One side wall of a robot's brush yoke. It guides a curved rail and holds the servo that moves it. Wet, no grease.

Datum: the rail's centre, on the wall's inner face; x outward, z up, angles from upright.
- Aluminium rail: radii 76.5 to 91.5, 5 thick, starting 0.15 inside the wall; swings ±10°.
- Cover plate on the inner face: M2.5 threads at radius 96 (0, ±23.6°) and radius 72 (±22.5°).
- Yoke frame: two bar ends reach 5 mm into the wall. Screws with 4 mm shoulders, 6 long, at (−90.7, 63.9) and (−55.7, 124.5), must bottom 2.06 mm inside the bars. The bars are 10 thick, centred on the line through both screws; along that line the lower bar reaches from 4 below its screw to 9 above it, the upper from 4 below to 5 above.
- Servo: 40 × 20, centred at (−61.4, 89.6), turned 49° from x; base flush outside. M2.5 posts on 48 × 10 carry its lugs, 27 mm from its base.
- A rail screw at radius 84, −14°, needs a driver from outside.

Load: 70 N upward from the rail. Nine a year.

Acetal slides on aluminium without grease and tolerates water, so wall and bearing can be one piece. Nine a year are milled from plate.

The wall is 9 mm thick. A 5.3 mm deep groove gives the rail 0.15 mm of play on each face and leaves 3.7 mm behind it. The groove's edges have the same play. Over the ±26.5° sector, 70 N on the outer edge is only about 0.2 MPa.

The frame's bar ends sit in 5 mm rebates, which leave 4 mm under the screw heads. The 6 mm shoulders therefore pass through and bottom in the bars, and the plastic is only lightly nipped, by 0.06 mm. The lower shoulder has a reamed hole. The upper one has a slot 0.6 mm longer than wide, pointing at the lower, so the acetal can grow.

The servo's window has 0.2 mm of room all round, with four post holes beside it. A 7 mm arc slot admits the driver for the rail screw.

The part in FreeCAD (millimetres):

```python
"""Servo cheek, drawn flat in side view.

The origin is the rail's centre. x is outward, y is the brief's z (up), and z runs from the inner face (0) to the outer face (9).
"""

import FreeCAD as App
import Part
from FreeCAD import Vector
from math import atan2, cos, degrees, dist, hypot, radians, sin, sqrt

ROLL_SLOPE = 30
PLAY = 0.15  # sliding play of the arc slider, on each face
M2_5, M3, M4 = 2.5, 3, 4
CLEAR = {M2_5: 2.9, M3: 3.4, M4: 4.5}
SLOT_ROOM = 0.6
RAIL_R0 = 76.5
RAIL_R1 = 91.5
RAIL_T = 5
TRACK_R = (RAIL_R0 + RAIL_R1) / 2
SERVO_L = 40
SERVO_W = 20
SERVO_CORNER = 2
SERVO_HOLES = (48, 10)
CHEEK_T = 9
GUIDE_R0, GUIDE_R1, GUIDE_ANGLE, GUIDE_CORNER = 67, 101, 26.5, 5
GUIDE_SCREWS = ((96, -23.6), (96, 0), (96, 23.6), (72, -22.5), (72, 22.5))  # radius, angle from upright
SLOT_W, SLOT_ANGLE = 7, 16.7
CHEEK_BACK, CHEEK_TOP, CHEEK_BOTTOM, CHEEK_CROWN = 115.5, 85, 5.7, 107
CHEEK_NECK_SLOPE, CHEEK_NECK_R, CHEEK_NOTCH_R, CHEEK_BELLY = 48, 22, 15, 91.9
CHEEK_REBATE, REBATE_ROOM, WINDOW_ROOM, CHEEK_EDGE_R, SLOT_EDGE = 5, 1.2, 0.2, 1.5, 0.6
CHEEK_SHOULDER = (4, 6)
PITCH_SERVO_AT, PITCH_SERVO_ANGLE = (-61.4, 89.6), 49
FRAME_FRONT = 105.5
FRAME_T = 10
FRAME_BOTTOM = 6
FRAME_BARS = (19, 76)
FRAME_MID = FRAME_FRONT + FRAME_T / 2
FRAME_SCREW_ABOVE = (FRAME_BOTTOM + 4, CHEEK_TOP - 5)


def polar(radius, angle):
    return (radius * cos(radians(angle)), radius * sin(radians(angle)))


def on_arc(radius, angle):
    """A point at an angle from upright, outward positive."""
    return polar(radius, 90 - angle)


def on_slope(along, above):
    """A point given along a line that rises from the rail's centre toward -x at ROLL_SLOPE, and square above that line."""
    c, s = polar(1, ROLL_SLOPE)
    return (above * s - along * c, above * c + along * s)


def step(point, length, angle):
    return tuple(a + b for a, b in zip(point, polar(length, angle)))


def heading(a, b):
    return degrees(atan2(b[1] - a[1], b[0] - a[0]))


def crossing(a, angle_a, b, angle_b):
    """Where two lines meet, each given by a point and its direction."""
    return step(a, dist(a, b) * sin(radians(angle_b - heading(a, b))) / sin(radians(angle_b - angle_a)), angle_a)


SERVO_SCREWS = [(i * SERVO_HOLES[0] / 2, j * SERVO_HOLES[1] / 2) for i in (-1, 1) for j in (-1, 1)]


def drill(piece, holes):
    """Cuts holes in a piece."""
    for hole in holes:
        piece = piece.cut(hole)
    return piece


def clearance(points, depth, size=M2_5):
    return [Part.makeCylinder(CLEAR[size] / 2, depth, Vector(x, y, 0)) for x, y in points]


def servo_point(x, y):
    """A point of the pitch servo's plan in the side view."""
    return step(step(PITCH_SERVO_AT, x, PITCH_SERVO_ANGLE), y, PITCH_SERVO_ANGLE + 90)


GUIDE_POINTS = [on_arc(*screw) for screw in GUIDE_SCREWS]
FRAME_POINTS = [on_slope(FRAME_MID, above) for above in FRAME_SCREW_ABOVE]
POST_POINTS = [servo_point(*screw) for screw in SERVO_SCREWS]
CHEEK_HOLES = [*clearance(GUIDE_POINTS, CHEEK_T),
               Part.makeCylinder(CHEEK_SHOULDER[0] / 2, CHEEK_T, Vector(*FRAME_POINTS[0], 0))]
POST_HOLES = clearance(POST_POINTS, CHEEK_T)


def line(a, b):
    return Part.LineSegment(Vector(*a, 0), Vector(*b, 0)).toShape()


def arc(a, middle, b):
    return Part.Arc(Vector(*a, 0), Vector(*middle, 0), Vector(*b, 0)).toShape()


def prism(edges, height):
    return Part.Face(Part.Wire(edges)).extrude(Vector(0, 0, height))


def rounded(corners, height):
    """A prism through corners (x, y) or (x, y, radius)."""
    points = [c[:2] for c in corners]
    solid = prism([line(a, b) for a, b in zip(points, points[1:] + points[:1])], height)
    return round_corners(solid, [c for c in corners if len(c) > 2])


def round_corners(solid, corners):
    """Rounds the upright edges at corners (x, y, radius)."""
    for x, y, radius in corners:
        edges = [e for e in solid.Edges if hypot(e.CenterOfMass.x - x, e.CenterOfMass.y - y) < 0.01]
        solid = solid.makeFillet(radius, edges)
    return solid


def arc_slot(start, end, width, height):
    inner, outer, middle = TRACK_R - width / 2, TRACK_R + width / 2, (start + end) / 2
    return prism([
        arc(on_arc(outer, start), on_arc(outer, middle), on_arc(outer, end)),
        arc(on_arc(outer, end), step(on_arc(TRACK_R, end), width / 2, -end), on_arc(inner, end)),
        arc(on_arc(inner, end), on_arc(inner, middle), on_arc(inner, start)),
        arc(on_arc(inner, start), step(on_arc(TRACK_R, start), width / 2, 180 - start), on_arc(outer, start)),
    ], height)


def cheek_outline(height):
    crown = on_slope(CHEEK_CROWN, CHEEK_TOP)
    reach = sum(a * b for a, b in zip(crown, polar(1, -CHEEK_NECK_SLOPE)))
    neck = step(crown, -reach - sqrt(reach**2 - hypot(*crown) ** 2 + GUIDE_R1**2), -CHEEK_NECK_SLOPE)
    belly = on_arc(CHEEK_BELLY, -PITCH_SERVO_ANGLE)
    notch = crossing(belly, PITCH_SERVO_ANGLE, (0, 0), 90 + GUIDE_ANGLE)
    heel, top = on_slope(CHEEK_BACK, CHEEK_BOTTOM), on_slope(CHEEK_BACK, CHEEK_TOP)
    toe = crossing(belly, PITCH_SERVO_ANGLE, heel, -ROLL_SLOPE)
    nose, chin, throat = on_arc(GUIDE_R1, GUIDE_ANGLE), on_arc(GUIDE_R0, GUIDE_ANGLE), on_arc(GUIDE_R0, -GUIDE_ANGLE)
    points = [neck, crown, top, heel, toe, notch, throat]
    outline = prism([
        *(line(a, b) for a, b in zip(points, points[1:])),
        arc(throat, (0, GUIDE_R0), chin),
        line(chin, nose),
        arc(nose, (0, GUIDE_R1), neck),
    ], height)
    return round_corners(outline, [(*p, GUIDE_CORNER) for p in (nose, chin, throat)] + [(*p, 2) for p in (top, heel, toe)]
                         + [(*crown, 10), (*neck, CHEEK_NECK_R), (*notch, CHEEK_NOTCH_R)])


def rail_groove(height):
    return Part.makeCylinder(RAIL_R1 + PLAY, height).cut(Part.makeCylinder(RAIL_R0 - PLAY, height))


def frame_rebates(with_servo, height):
    """Seats for the yoke frame: for the ends of its two bars beside the servo. The opposite wall, without a servo, has one long seat."""
    front, back, bottom, top = FRAME_FRONT - REBATE_ROOM, CHEEK_BACK + 10, CHEEK_BOTTOM - 10, CHEEK_TOP + 10
    spans = [(FRAME_BARS[0] + REBATE_ROOM, bottom), (FRAME_BARS[1] - REBATE_ROOM, top)] if with_servo else [(top, bottom)]
    return [rounded([(*on_slope(front, inner), 2.2), on_slope(back, inner), on_slope(back, outer), on_slope(front, outer)], height)
            for inner, outer in spans]


def cheek_slot(height):
    """For the upper shoulder screw: it points at the lower one, and lets the acetal grow."""
    angle, r = heading(*FRAME_POINTS), CHEEK_SHOULDER[0] / 2
    a, b = (step(FRAME_POINTS[1], i * SLOT_ROOM / 2, angle) for i in (-1, 1))
    a_left, a_right = step(a, r, angle + 90), step(a, r, angle - 90)
    b_left, b_right = step(b, r, angle + 90), step(b, r, angle - 90)
    return prism([
        line(a_left, b_left),
        arc(b_left, step(b, r, angle), b_right),
        line(b_right, a_right),
        arc(a_right, step(a, -r, angle), a_left),
    ], height)


def servo_window(height):
    x, y = SERVO_L / 2 + WINDOW_ROOM, SERVO_W / 2 + WINDOW_ROOM
    return rounded([(*servo_point(i * x, j * y), SERVO_CORNER + WINDOW_ROOM)
                    for i, j in ((-1, -1), (1, -1), (1, 1), (-1, 1))], height)


def top_face(shape):
    return max(shape.Faces, key=lambda f: f.CenterOfMass.z)


GROOVE_DEPTH = RAIL_T + 2 * PLAY
with_servo = True

plate = cheek_outline(CHEEK_T)
plate = plate.makeFillet(CHEEK_EDGE_R, top_face(plate).Edges)
plate = plate.cut(arc_slot(-SLOT_ANGLE, SLOT_ANGLE, SLOT_W, CHEEK_T))
face = top_face(plate)
slot_wire = [w for w in face.Wires if not w.isSame(face.OuterWire)][0]
plate = plate.makeChamfer(SLOT_EDGE, slot_wire.Edges)
plate = plate.cut(rail_groove(GROOVE_DEPTH))
for rebate in frame_rebates(with_servo, CHEEK_REBATE):
    plate = plate.cut(rebate)
plate = plate.cut(cheek_slot(CHEEK_T))
plate = drill(plate, CHEEK_HOLES)
if with_servo:
    plate = plate.cut(servo_window(CHEEK_T))
    plate = drill(plate, POST_HOLES)
else:
    plate = plate.mirror(Vector(0, 0, 0), Vector(0, 0, 1))

result = plate
Part.show(result)
```
